The carriage of a measuring machine needs its back closed over a moving cable chain that reaches y = 584 mm, with x and y measured from the ram's axis and z from the beam's centre. The cover continues a front shroud that spans x = −150 to 250 with its top at z = 212, and is held only by a bracket at y = 595.5 with M4 threads at x = ±40, z = 75; the carriage's casting, 156 mm wide about x = 0, rises through the top as far back as y = 478, with cables beside it to x = 125, and a drive housing above starts at z = 216. The shroud's top ends at y = 360; behind it the crest of the beam that the carriage slides along, a 22 mm radius about y = 391, z = 189, reaches up to z = 211. It carries nothing but its own weight, and the machine sells 60 times a year.

Two faces are needed, a back and a top, so one sheet with one fold does the job. At 60 a year, laser cutting and folding need no tooling. 5052 aluminium bends without cracking at a 4 mm outer radius, and at 1.5 mm the cover weighs about 0.5 kg.

The back stands against the bracket at y = 595.5 and hangs on two M4 screws. The fold stiffens the 400 mm width, so these are enough. The top lies level with the shroud at z = 212, 4 mm under the drive housing, and runs forward to y = 425, where its edge clears the beam's crest by 18 mm.

A notch in the top's front edge, from x = −92 to 146 and back to y = 490, lets the casting and its cables through, with 12 mm to spare behind the casting. Its inner corners are rounded. The cut edges are broken from both sides before painting, since hands reach in here during service.

The part in CadQuery (millimetres):

```python
"""Rear cover."""

import cadquery as cq

TRAY_Z = -100
SHROUD_X = (-150, 250)
SHROUD_TOP = 212
TOWER_X = 27
REAR_COVER_Y, REAR_COVER_T, REAR_COVER_R, REAR_SCREWS = (425, 597), 1.5, 4, [(-40, 75), (40, 75)]
CHAIN_H = 25
CHAIN_R = 62.5
HANGER_Z = TRAY_Z + 2 * CHAIN_R + CHAIN_H
CLEAR = {3: 3.4, 4: 4.5, 5: 5.5, 6: 6.6, 8: 9, 10: 11}

y0, y1 = REAR_COVER_Y

# Folded sheet
cover = (
    cq.Workplane("YZ", origin=(SHROUD_X[0], 0, 0))
    .moveTo(y1, HANGER_Z - 30)
    .lineTo(y1, SHROUD_TOP - REAR_COVER_R)
    .tangentArcPoint((y1 - REAR_COVER_R, SHROUD_TOP), relative=False)
    .lineTo(y0, SHROUD_TOP)
    .lineTo(y0, SHROUD_TOP - REAR_COVER_T)
    .lineTo(y1 - REAR_COVER_R, SHROUD_TOP - REAR_COVER_T)
    .tangentArcPoint((y1 - REAR_COVER_T, SHROUD_TOP - REAR_COVER_R), relative=False)
    .lineTo(y1 - REAR_COVER_T, HANGER_Z - 30)
    .close()
    .extrude(SHROUD_X[1] - SHROUD_X[0])
)

# Tower notch
notch = (
    cq.Workplane("XY", origin=(TOWER_X, 445, SHROUD_TOP))
    .rect(238, 90)
    .extrude(-2)
    .edges("|Z")
    .fillet(10)
)

# Screw holes
screws = (
    cq.Workplane("XZ", origin=(0, y1, 0))
    .pushPoints(REAR_SCREWS)
    .circle(CLEAR[4] / 2)
    .extrude(REAR_COVER_T)
)

result = cover.cut(notch).cut(screws)
```
